Turning the height knob of our mower turns a large gear; your pinion takes that motion to the lead screw, four times as fast.

Heights start at the top of the bridge plate under the gears.
- Large gear: 60 teeth, module 1.25, 20 degrees, no profile shift, teeth thinned by 0.125 mm, 46.875 mm away, from 0.6 to 7.6.
- Screw end: 6 mm round, with two flats 4.5 mm apart from 0.2 up to 9.0. The step at 0.2 can carry the pinion.
- A lid lies at 9.8, and a wall stands 11.5 mm from the axis.

A user may twist the knob with 3 N·m against its stop, which is 0.75 N·m here. Otherwise it turns a few times a month, by hand, and can get damp. There is no access for a fastener once the lid is on. Yearly need: 20,000.

Fifteen teeth of module 1.25 give the ratio and the centre distance. At 0.75 N·m they carry 750 / 9.4 = 80 N, about 32 MPa at the roots of a 7 mm face. Acetal takes that for an occasional hard twist, needs no grease and doesn't rust. It is moulded in one shot.

The teeth run from 0.2 to 7.6, so they cover the large gear's whole width. They are thinned for 0.25 mm of backlash in the pair, because moulded centres vary.

The bore has two flats, 4.8 mm apart at the bottom and about 4.6 at the top. It drops over the screw's end and rests on the step. A short hub rises to 9.0, which lengthens the grip on the flats to 8.8 mm. The lid is then only 0.8 mm away and keeps the pinion on, so it needs no fastener.

A ring groove from below, 5.4 mm deep, separates bore and teeth. It keeps the walls thin, so the teeth don't sink.

The model, in build123d:

```python
"""Screw pinion. Its axis is the z axis; the top of the bridge plate lies at z = 176.4."""

import math
from build123d import *

DRAFT = 1.0
FINE = 0.6
BACKLASH = 0.14
FACE_W = 7.0
KNOB_MODULE = 1.25
SCREW_TEETH = 15
KNOB_GEAR_Z = 177.0
TURRET_Z = 186.2
GEAR_HUB_Z = TURRET_Z - 0.8


def polar(radius, angle, at=(0, 0)):
    return (at[0] + radius * math.cos(math.radians(angle)), at[1] + radius * math.sin(math.radians(angle)))


def corners_of(corners):
    """Each corner with its radius, the ways to its neighbours, and +1 if it points outward."""
    points = [Vector(c[0], c[1]) for c in corners]
    area = sum(a.cross(b).Z for a, b in zip(points, points[1:] + points[:1]))
    for k, point in enumerate(points):
        back, on = (points[k - 1] - point).normalized(), (points[(k + 1) % len(points)] - point).normalized()
        yield point, (*corners[k], 0)[2], back, on, math.copysign(1, on.cross(back).Z * area)


def outline(corners):
    """The sketch of an outline with rounded corners."""
    bends = []
    for point, radius, back, on, _ in corners_of(corners):
        half = math.radians(back.get_angle(on)) / 2
        reach = radius / math.tan(half)
        bends.append((point + back * reach, point + (back + on).normalized() * (radius / math.sin(half) - radius), point + on * reach))
    edges = []
    for (start, middle, end), following in zip(bends, bends[1:] + bends[:1]):
        if (end - start).length > 1e-6:
            edges.append(Edge.make_three_point_arc(start, middle, end))
        if (following[0] - end).length > 1e-6:
            edges.append(Edge.make_line(end, following[0]))
    face = Face(Wire(edges))
    return face if face.normal_at().Z > 0 else -face


def laid(solid, along):
    """Turns what was drawn along z: along "X" a sketch is (y, z), along "Y" it is (x, z)."""
    return {"Z": solid, "X": solid.moved(Plane.YZ.location), "Y": solid.moved(Plane.XZ.location)}[along]


def prism(sketch, start, end, draft=DRAFT, edge=0.0, along="Z"):
    """An extrusion that has the sketch's size at start and narrows toward end, where its edge may be rounded."""
    start, end = (-start, -end) if along == "Y" else (start, end)
    face = (sketch if isinstance(sketch, Face) else outline(sketch)).moved(Pos(Z=start))
    solid = Solid.extrude(face, (0, 0, end - start))
    if draft:
        sides = [f for f in solid.faces() if abs(f.normal_at().Z) < 0.5]
        solid = solid.draft(sides, Plane((0, 0, start), z_dir=(0, 0, end - start)), draft)
    if edge:
        solid = solid.fillet(edge, solid.faces().sort_by(Axis.Z)[-1 if end > start else 0].edges())
    return laid(solid, along)


def peg(at, diameter, start, end, draft=FINE, along="Z"):
    """A round extrusion that has its diameter at start and narrows toward end."""
    start, end = (-start, -end) if along == "Y" else (start, end)
    base, height = Plane((at[0], at[1], start), x_dir=(1, 0, 0), z_dir=(0, 0, end - start)), abs(end - start)
    tip = diameter / 2 - height * math.tan(math.radians(draft))
    return laid(Solid.make_cone(diameter / 2, tip, height, base) if draft else Solid.make_cylinder(diameter / 2, height, base), along)


def pad(*args, **kwargs):
    add(prism(*args, **kwargs))


def pocket(*args, **kwargs):
    add(prism(*args, **kwargs), mode=Mode.SUBTRACT)


def cut(solids):
    add(solids, mode=Mode.SUBTRACT)


def turned(profile):
    """Revolves a half section of (r, z, corner radius) about z."""
    return Solid.revolve(outline(profile).moved(Plane.XZ.location), 360, Axis.Z)


def flatted(diameter, across):
    """The sketch of a shaft with two flats."""
    with BuildSketch() as shaft:
        Circle(diameter / 2)
        Rectangle(across, 2 * diameter, mode=Mode.INTERSECT)
    return shaft.face()


def teeth(module, count, shift=0.0, gap_first=False, backlash=BACKLASH):
    """The sketch of a 20 degree involute spur gear, with a tooth (or a gap) on +x."""
    pitch, pressure = module * count / 2, math.radians(20)
    base, root, tip = pitch * math.cos(pressure), pitch + module * (shift - 1.25), pitch + module * (shift + 1)
    involute = lambda angle: math.tan(angle) - angle
    thickness = module * (math.pi / 2 + 2 * shift * math.tan(pressure)) - backlash / 2
    half = lambda r: math.degrees(thickness / (2 * pitch) + involute(pressure) - involute(math.acos(min(base / r, 1))))
    foot = base if base > root + 0.1 else root
    edges, step = [], 360 / count
    for k in range(count):
        middle = (k + gap_first / 2) * step
        for side in (-1, 1):
            edges.append(Edge.make_three_point_arc(*(polar(r, middle + side * half(r)) for r in (foot, (foot + tip) / 2, tip))))
            if root < foot:
                edges.append(Edge.make_line(*(polar(r, middle + side * half(foot)) for r in (root, foot))))
        edges.append(Edge.make_line(polar(tip, middle - half(tip)), polar(tip, middle + half(tip))))
        edges.append(Edge.make_line(polar(root, middle + half(foot)), polar(root, middle + step - half(foot))))
    face = Face(Wire(edges))
    return face if face.normal_at().Z > 0 else -face


under, top = KNOB_GEAR_Z - 0.4, KNOB_GEAR_Z + FACE_W
with BuildPart() as pinion:
    pad(teeth(KNOB_MODULE, SCREW_TEETH, backlash=0.25), under, top, 0)
    add(peg((0, 0), 11, top, GEAR_HUB_Z, 10))
    cut(turned([(4.4, under), (6.4, under), (6.25, top - 2), (4.55, top - 2)]))
    pocket(flatted(6.3, 4.8), under, GEAR_HUB_Z, FINE)

result = pinion.part
```
